A quadcopter's arm turns by hand on a fixed post and must click into its open and folded positions. This piece lies under the arm's ring and does the clicking, on top of a flat steel spring ring.

Heights are from the ring's underside, z = 0; x is the direction of mid-swing.
- The spring is 0.2 mm thick, 12.2 mm outside and 8.3 mm inside, and its top is at z = -1.02. It rests on two pads along x and is free to bend down along y, with the pocket's floor at z = -2.
- Post 8.1 mm, pocket 13 mm across.
- A slot 2.8 mm wide crosses the post along x. It is open from 2.8 mm off the axis outward, and wires fill it above z = 2.3.
- At each end of the swing, two grooves in the ring stand over the y axis: 45° flanks, 0.4 mm floor, 0.57 mm deep, offset 0.33 mm past the stop.

It must not turn with the arm. The motor's reaction, up to 10.5 mN·m, turns the arm toward folded, and the washer must hold it open. Four go in each aircraft, 400,000 a year.

Acetal suits a part that slides under pressure and bends at every fold. It is injection moulded, with a flat underside for the mould's parting.

The body is a ring 0.8 mm thick, 12.2 mm outside and 8.3 mm inside, so it moves freely down the post. Two ridges stand on the y axis, midway between the pads, where spring and washer can give. They have 45° flanks and a 0.4 mm crest to match the grooves, and rise 0.55 mm above the arm ring's underside. Between the grooves they are therefore pressed down 0.55 mm in all, less than the 0.78 mm under the spring.

Because the grooves are offset, the ridges never reach the bottom. They stay on one flank and keep the arm against its stop. Less the plays, each ridge is still held about 0.25 mm down there. The steel ring, carried at two points and pressed midway between them, takes about 5.5 N/mm at each ridge, so it alone gives 1.4 N. On 45° flanks 5.1 mm off the axis, and without friction, two ridges hold 2 × 1.4 × 5.1 = 14 mN·m, more than the motor's 10.5.

Two keys, 2.76 mm wide, reach into the post's slot. With only 0.04 mm of play they keep the washer from turning with the arm. They are 2.2 mm high and end at z = 1.2, below the wires.

The model, in CadQuery:

```python
"""Detent washer. It lies on its spring, and both are bent down between the two pads along x while its ridges ride from groove to groove. Two keys hold it on the post. Here z = 0 is the washer's own underside, 1.02 mm below the arm ring's."""

import cadquery as cq

RING_R = 6.2
WIRE_SLOT = 2.8
JOURNAL_D = 8
DETENT_T = 0.8
DETENT_GAP = 0.22
DETENT_BORE = 8.3
DETENT_KEY_R, DETENT_KEY_H, DETENT_KEY_PLAY = 2.9, 2.2, 0.04
DETENT_RIDGE, DETENT_CREST = 0.55, 0.4  # height above the ring's underside and width on top; the flanks lean 45 degrees
DETENT_SEAT = -DETENT_GAP - DETENT_T

key = WIRE_SLOT - DETENT_KEY_PLAY
washer = cq.Workplane("XY").circle(RING_R - 0.1).circle(DETENT_BORE / 2).extrude(DETENT_T)
tabs = (
    cq.Workplane("XY")
    .pushPoints([(DETENT_KEY_R + 1, 0), (-DETENT_KEY_R - 1, 0)])
    .rect(2, key)
    .extrude(DETENT_T)
)
keys = (
    cq.Workplane("XY")
    .pushPoints([(DETENT_KEY_R + DETENT_T / 2, 0), (-DETENT_KEY_R - DETENT_T / 2, 0)])
    .rect(DETENT_T, key)
    .extrude(DETENT_KEY_H)
)

foot = DETENT_CREST / 2 + DETENT_RIDGE + DETENT_GAP
ridge_start, ridge_end = JOURNAL_D / 2 + 0.3, RING_R - 0.3
ridge = (
    cq.Workplane("XZ", origin=(0, -ridge_start, -DETENT_SEAT))
    .polyline([
        (-foot, -DETENT_GAP),
        (foot, -DETENT_GAP),
        (DETENT_CREST / 2, DETENT_RIDGE),
        (-DETENT_CREST / 2, DETENT_RIDGE),
    ])
    .close()
    .extrude(ridge_end - ridge_start)
)

result = washer.union(tabs).union(keys).union(ridge).union(ridge.mirror("XZ"))
```
